All supplies enter a robot through this plate, which closes the back of its base to IP54. The base has a window 344 × 148 mm, from 36 to 184 mm above the floor, with an O-ring round it and eight M6 threads at ±63 and ±188 mm from the middle, 24 and 196 mm up. The plate carries two sockets with M4 screws (32 × 130 mm apart round a body of 34 × 110, and 32 × 103 round 34 × 83), an M16 air union, an earth bar with two M6 screws 96 mm apart, and behind it a 150 × 130 mm board on M3 standoffs 138 × 118 mm apart, whose batteries must be changed without taking the plate off. It takes the push of plugs by hand; 600 a year.

Nearly everything screws into this plate, so its thickness comes from the threads. At 6 mm, S235 gives an M6 one diameter of thread, and only the air union needs a nut inside the box. The plate also has to stay flat on the O-ring between screws up to 172 mm apart.

The outline is 404 × 196 mm. From one end I line up the power socket, the earth bar, the signal socket and the board, so that every opening falls inside the seal. A hatch of 68 × 122 mm lies in front of the batteries, with six M5 threads round it for a lid. The air union has a 16.2 mm hole between the two sockets, near the top.

Outline and openings are laser-cut in one go. The plate is then chamfered on the mill, and a jig places the threads, twenty in all. It is powder coated, with the threads plugged, as powder would clog them, and with the earth bar's seat masked, because the bar has to touch bare metal.

CAD program (build123d, mm):

```python
"""Connector plate."""

import math
from typing import NamedTuple
from build123d import *

Z = Vector(0, 0, 1)
DRILL_POINT = 0.6  # of 118 degrees: its length beside its radius
PORT, SMALL_PORT = 13.157, 9.728  # pipe threads Rp1/4 and Rp1/8, ISO 7-1
PITCH = {3: 0.5, 4: 0.7, 5: 0.8, 6: 1, 8: 1.25, 10: 1.5, 12: 1.75, 16: 2, PORT: 1.337, SMALL_PORT: 0.907}
TAP_DRILL = {3: 2.5, 4: 3.3, 5: 4.2, 6: 5, 8: 6.8, 10: 8.5, 12: 10.2, 16: 14, PORT: 11.8, SMALL_PORT: 8.8}
CLEARANCE = {3: 3.4, 4: 4.5, 5: 5.5, 6: 6.6, 8: 9, 10: 11, 12: 13.5, 16: 17.5}


class Holes(NamedTuple):
    """Like holes: their mouths, the way in, diameter and depth (of the thread, if tapped), a counterbore's diameter and depth, and the middle of the pilot that they clock."""
    spots: tuple
    along: Vector
    d: float
    depth: float
    tapped: bool = False
    through: bool = False
    seat: tuple = None
    pilot: Vector = None


def spot(axis, u, v, level):
    """A point from its two coordinates across an axis and its level along it."""
    return Vector({"X": (level, u, v), "Y": (u, level, v), "Z": (u, v, level)}[axis])


def spots(axis, level, points):
    return tuple(spot(axis, u, v, level) for u, v in points)


def polar(radius, angle, centre=(0, 0)):
    return centre[0] + radius * math.cos(math.radians(angle)), centre[1] + radius * math.sin(math.radians(angle))


def ring(radius, count, first=0, centre=(0, 0)):
    return [polar(radius, first + 360 * k / count, centre) for k in range(count)]


def grid(us, vs):
    return [(u, v) for u in us for v in vs]


def four_screws(width, height, centre=(0, 0)):
    return grid((centre[0] - width / 2, centre[0] + width / 2), (centre[1] - height / 2, centre[1] + height / 2))


PLATE_SCREWS = grid((-188, -63, 63, 188), (24, 196))
CONNECTOR_PLATE, PLATE_THICK = (-202, 202, 12, 208), 6
SOCKETS = {"power": ((-142, 110), 130), "signal": ((-30, 100), 103)}  # heavy-duty housings of sizes 24 B and 16 B: place, and the screws' pitch along it
SOCKET_ACROSS, SOCKET_CUTOUT = 32, (36, -17)  # the screws' pitch across it; the opening's width, and its length less the screws' pitch along the socket
EARTH_BAR_AT = (-88, 110)
EARTH_BAR_SCREWS = 96
BOARD_AT = (88, 110)
BOARD_SCREWS = (138, 118)
HATCH_AT = (116, 106)
HATCH = (68, 122, 5)
HATCH_SCREWS = grid((-42, 42), (-42, 0, 42))
AIR_AT = (-66, 168)
BULKHEAD_HOLE = 16.2
PLATE_EARTH_TAPS = Holes(spots("Z", 0, ring(EARTH_BAR_SCREWS / 2, 2, 90, EARTH_BAR_AT)), Z, 6, PLATE_THICK, True, True)
HATCH_TAPS = Holes(spots("Z", PLATE_THICK, [(HATCH_AT[0] + u, HATCH_AT[1] + v) for u, v in HATCH_SCREWS]), -Z, 5, PLATE_THICK, True, True)
STANDOFF_TAPS = Holes(spots("Z", 0, four_screws(*BOARD_SCREWS, BOARD_AT)), Z, 3, PLATE_THICK, True, True)
SOCKET_TAPS = Holes(spots("Z", PLATE_THICK, [p for at, pitch in SOCKETS.values() for p in four_screws(SOCKET_ACROSS, pitch, at)]), -Z, 4, PLATE_THICK, True, True)


def plane(axis, level):
    """The sketch plane across an axis; its two coordinates are those of spot()."""
    return {"X": Plane.YZ.offset(level), "Y": Plane.XZ.offset(-level), "Z": Plane.XY.offset(level)}[axis]


def facing(origin, z_dir, x_dir=None, spin=0):
    return Plane(origin=origin, x_dir=x_dir, z_dir=z_dir).location * Rot(0, 0, spin)


def outline(corners):
    """A sketch through corners (u, v), or (u, v, radius) where one is rounded."""
    points = [Vector(c[:2]) for c in corners]
    bends = []
    for before, corner, after, given in zip(points[-1:] + points, points, points[1:] + points, corners):
        if len(given) == 2:
            bends.append([corner])
            continue
        back, on = (before - corner).normalized(), (after - corner).normalized()
        half = math.acos(back.dot(on)) / 2
        run, rise = given[2] / math.tan(half), given[2] / math.sin(half) - given[2]
        bends.append([corner + back * run, corner + (back + on).normalized() * rise, corner + on * run])
    return joined(bends)


def joined(bends):
    """A sketch of corners and three-point arcs, with straight lines from each to the next."""
    edges = []
    for bend, following in zip(bends, bends[1:] + bends):
        if len(bend) == 3:
            edges.append(Edge.make_three_point_arc(*bend))
        if (bend[-1] - following[0]).length > 1e-6:
            edges.append(Edge.make_line(bend[-1], following[0]))
    face = Face(Wire(edges))
    return face if face.normal_at().Z > 0 else -face


def oblong(u0, u1, v0, v1, radius=0):
    return outline([(u, v, radius) if radius else (u, v) for u, v in ((u0, v0), (u1, v0), (u1, v1), (u0, v1))])


def pad(centre, width, height, radius=0):
    return oblong(centre[0] - width / 2, centre[0] + width / 2, centre[1] - height / 2, centre[1] + height / 2, radius)


def slab(axis, sketch, start, end, draft=0, edge=0, mode=Mode.ADD):
    """Extrudes a sketch along an axis; it narrows by the draft, and the rim of its far end is rounded by edge."""
    way = spot(axis, 0, 0, math.copysign(1, end - start))
    face = plane(axis, start) * sketch
    with BuildPart() as part:
        extrude(face if face.normal_at().dot(way) > 0 else -face, amount=abs(end - start), taper=draft)
        if edge:
            fillet(part.faces().sort_by(Axis((0, 0, 0), way))[-1].edges(), edge)
    return merged(part.part, mode)


def turn(axis, profile, centre=(0, 0), mode=Mode.ADD):
    """Revolves a profile of (radius, level) corners about an axis through centre."""
    with BuildPart() as part:
        revolve(Plane.XZ * outline(profile), Axis.Z)
    return merged(facing(spot(axis, *centre, 0), spot(axis, 0, 0, 1), spot(axis, *polar(1, 101), 0)) * part.part, mode)


def merged(solid, mode):
    if mode != Mode.PRIVATE:
        add(solid, mode=mode)
    return solid


def drill_depth(holes):
    """How deep the drill's full diameter goes."""
    return holes.depth + 3 * PITCH[holes.d] if holes.tapped and not holes.through else holes.depth


def drill(*patterns):
    """Cuts patterns of holes; blind ones end in the drill's point."""
    tools = []
    for holes in patterns:
        r, core = holes.d / 2, (TAP_DRILL[holes.d] if holes.tapped else holes.d) / 2
        mouth = [(holes.seat[0] / 2, -1), (holes.seat[0] / 2, holes.seat[1]), (r, holes.seat[1])] if holes.seat else [(r, -1)]
        deep = drill_depth(holes)
        foot = [(0, deep)] if holes.through else [(core, holes.depth), (core, deep)] * holes.tapped + [(0, deep + DRILL_POINT * core)]
        tool = turn("Z", [(0, -1), *mouth, (r, holes.depth), *foot], mode=Mode.PRIVATE)
        tools += [facing(at, holes.along) * tool for at in holes.spots]
    add(tools, mode=Mode.SUBTRACT)


def cut_circles(centres, d):
    with Locations(*centres):
        Circle(d / 2, mode=Mode.SUBTRACT)


def connector_plate_blank():
    with BuildSketch() as flat:
        add(oblong(*CONNECTOR_PLATE, 8))
        for at, pitch in SOCKETS.values():
            add(pad(at, SOCKET_CUTOUT[0], pitch + SOCKET_CUTOUT[1], 2), mode=Mode.SUBTRACT)
        cut_circles(PLATE_SCREWS, CLEARANCE[6])
        add(pad(HATCH_AT, *HATCH), mode=Mode.SUBTRACT)
        cut_circles([AIR_AT], BULKHEAD_HOLE)
    return flat.face()


with BuildPart() as plate:
    slab("Z", connector_plate_blank(), 0, PLATE_THICK)
    drill(SOCKET_TAPS, PLATE_EARTH_TAPS, HATCH_TAPS, STANDOFF_TAPS)

result = plate.part
```
